A road wheel can go on either side of a small gear motor. This piece is the shaft end on the side away from the output gear.

- Datum: shaft axis; distances outward from the case's seam.
- Steel rod, 2 mm square and 2.4 across its rounded corners, ending at 14.8. It brings up to 78 mN m and locates the piece endwise.
- Bearing in the case: hole from 5.0 to 8.6, narrowing outward from 5.61 to 5.55 mm by 0.5° a side, greased, 200 rpm.
- A loose gear on the rod has its hub face at 3.1 and needs 0.2 mm of play.
- A 15.6 mm gear on an axis 11.5 mm away leaves a radius of 3.7 mm inside the case.
- The road wheel needs a 5.4 mm shaft with flats 3.7 mm apart, from 9.2 to 17.7.
- A hand on the robot puts 25 N radially at 26.4.
- Make 1,000,000 a year.

The piece is a bearing journal, a wheel seat and a thrust collar in one, moulded in acetal because it runs straight in the plastic case.

The collar lies from 3.3 to 4.85. That leaves 0.2 mm to the loose gear and 0.15 mm to the bearing. It is 6.8 mm across, just inside the 3.7 mm radius left by the neighbouring gear. Two flats bring it down to 5.9 mm, and the mould's gate sits on one of them, where its pip can't touch that gear.

Acetal alone would creep under the hand load, so the rod's socket is 11.5 mm deep and takes the steel well under the wheel's seat. It grips by 0.04 mm between the thick sides. The thin walls under the flats tie those sides together and stay stretched, at 14 MPa; the socket is 0.02 mm clear there, so that the rod doesn't push them outward as well.

The wheel seat tapers by 0.5° a side for the mould. A 0.8 mm vent joins the socket to a hole in the tip.

CAD program (FreeCAD, mm):

```python
"""Shaft end. Built outward from the case's seam, z = 0, toward +Z; COLLAR_Z, COLLAR_TOP_Z and ROD_FOOT_Z count the other way, hence their minus signs.
The collar is gated on one of its flats, where the pip clears the neighbouring gear."""

from math import radians, sqrt, tan

import FreeCAD as App
import Part
from FreeCAD import Vector

DRAFT = 0.6
BASE_DEPTH = 8.6
ROOT_BLEND = 0.3
ROD_PRESS, ROD_PLAY = 0.04, 0.02  # the rod between a stub's thick sides, and between the thin walls under its flats
LEAD_IN = 0.3
COLLAR_Z, COLLAR_TOP_Z = -4.85, -3.3
ROD_SIDE = 2
ROD_DIAGONAL = 2.4
ROD_FOOT_Z = -14.8
ROD_CORNER_R = (ROD_SIDE * sqrt(2) - ROD_DIAGONAL) / (2 * sqrt(2) - 2)
SHAFT_D, SHAFT_FLATS = 5.4, 3.7  # TT wheel shaft
JOURNAL_PROUD, FLATS_LENGTH = 0.6, 8.5
SHAFT_DRAFT, SHAFT_BLEND = 0.5, 0.2
SHAFT_HOLE_D, SHAFT_HOLE_DEPTH, VENT_D = 1.9, 1.9, 0.8
COLLAR_D, COLLAR_FLATS = 6.8, 5.9


def slope(angle):
    return tan(radians(angle))


def taper_pin(d, start, end, draft=DRAFT, flare=0):
    """A round boss or core pin on the Z axis: d across at start, thinner toward end. A flare at start blends a boss or leads into a hole."""
    way = 1 if end > start else -1
    root = [(d / 2 + flare, start), (d / 2, start + way * flare)] if flare else [(d / 2, start)]
    tip = (d / 2 - (abs(end - start) - flare) * slope(draft), end)
    points = [Vector(x, 0, z) for x, z in [(0, start), *root, tip, (0, end), (0, start)]]
    return Part.Face(Part.makePolygon(points)).revolve(Vector(0, 0, 0), Vector(0, 0, 1), 360)


def journal(start, face_z, play, flare):
    """The round part of a shaft end, or with play its bearing, out through the housing's face; both have the same draft."""
    end = face_z + JOURNAL_PROUD
    return taper_pin(SHAFT_D + play + 2 * (end - start - flare) * slope(SHAFT_DRAFT), start, end, SHAFT_DRAFT, flare)


def flatted(d, flats, z, height):
    """A disc with two flats square to X."""
    disc = Part.makeCylinder(d / 2, height, Vector(0, 0, z))
    return disc.common(Part.makeBox(flats, 2 * d, height, Vector(-flats / 2, -d, z)))


def rounded_rectangle(width, height, r, z):
    x, y = width / 2, height / 2
    k = r * (1 - sqrt(0.5))

    def line(a, b):
        return Part.LineSegment(Vector(*a, z), Vector(*b, z)).toShape()

    def arc(a, b, c):
        return Part.Arc(Vector(*a, z), Vector(*b, z), Vector(*c, z)).toShape()

    return Part.Wire([
        line((-x + r, -y), (x - r, -y)),
        arc((x - r, -y), (x - k, -y + k), (x, -y + r)),
        line((x, -y + r), (x, y - r)),
        arc((x, y - r), (x - k, y - k), (x - r, y)),
        line((x - r, y), (-x + r, y)),
        arc((-x + r, y), (-x + k, y - k), (-x, y - r)),
        line((-x, y - r), (-x, -y + r)),
        arc((-x, -y + r), (-x + k, -y + k), (-x + r, -y)),
    ])


def shaft_stub(shoulder_z, face_z):
    """Journal and flatted end of the output shaft, from the shoulder inside the housing out through its face."""
    flats_z = face_z + JOURNAL_PROUD
    tip_z = flats_z + FLATS_LENGTH
    root, tip = (SHAFT_FLATS / 2, flats_z), (SHAFT_FLATS / 2 - FLATS_LENGTH * slope(SHAFT_DRAFT), tip_z)

    points = [Vector(x, -SHAFT_D, z) for x, z in (root, (SHAFT_D, flats_z), (SHAFT_D, tip_z), tip, root)]
    flat = Part.Face(Part.makePolygon(points)).extrude(Vector(0, 2 * SHAFT_D, 0))
    root_middle = Vector(root[0], 0, root[1])
    flat = flat.makeFillet(ROOT_BLEND, [e for e in flat.Edges if e.CenterOfMass.distanceToPoint(root_middle) < 0.01])

    stub = taper_pin(SHAFT_D, flats_z, tip_z, SHAFT_DRAFT)
    stub = stub.cut(flat).cut(flat.mirror(Vector(0, 0, 0), Vector(1, 0, 0))).removeSplitter()
    stub = stub.makeChamfer(LEAD_IN, [e for e in stub.Edges if e.BoundBox.ZMin > tip_z - 0.01])
    stub = stub.fuse(journal(shoulder_z, face_z, 0, SHAFT_BLEND)).removeSplitter()
    return stub.cut(taper_pin(SHAFT_HOLE_D, tip_z, tip_z - SHAFT_HOLE_DEPTH, 0))


def rod_socket(mouth_z, floor_z, face_z):
    """Square socket with a lead-in. It grips only between the stub's two thick sides, which leaves 14 MPa in the thin walls under the flats.
    A vent leads from its floor into the hole in the tip."""
    width, height, corner = ROD_SIDE + ROD_PLAY, ROD_SIDE - ROD_PRESS, ROD_CORNER_R - ROD_PRESS
    mouth = rounded_rectangle(width + 2 * LEAD_IN, height + 2 * LEAD_IN, corner + LEAD_IN, mouth_z)
    throat = rounded_rectangle(width, height, corner, mouth_z + LEAD_IN)
    socket = Part.Face(throat).extrude(Vector(0, 0, floor_z - mouth_z - LEAD_IN))
    lead_in = Part.makeLoft([mouth, throat], True, True)
    vent = taper_pin(VENT_D, floor_z, face_z + JOURNAL_PROUD + FLATS_LENGTH - SHAFT_HOLE_DEPTH, 0)
    return socket.fuse(lead_in).fuse(vent).removeSplitter()


SHAFT_END_SOCKET = (-COLLAR_TOP_Z, -ROD_FOOT_Z, BASE_DEPTH)

end = flatted(COLLAR_D, COLLAR_FLATS, -COLLAR_TOP_Z, COLLAR_TOP_Z - COLLAR_Z)
end.rotate(Vector(0, 0, 0), Vector(0, 0, 1), 90)
end = end.fuse(shaft_stub(-COLLAR_Z, BASE_DEPTH)).removeSplitter()
end = end.cut(rod_socket(*SHAFT_END_SOCKET)).removeSplitter()

result = end
Part.show(result)
```
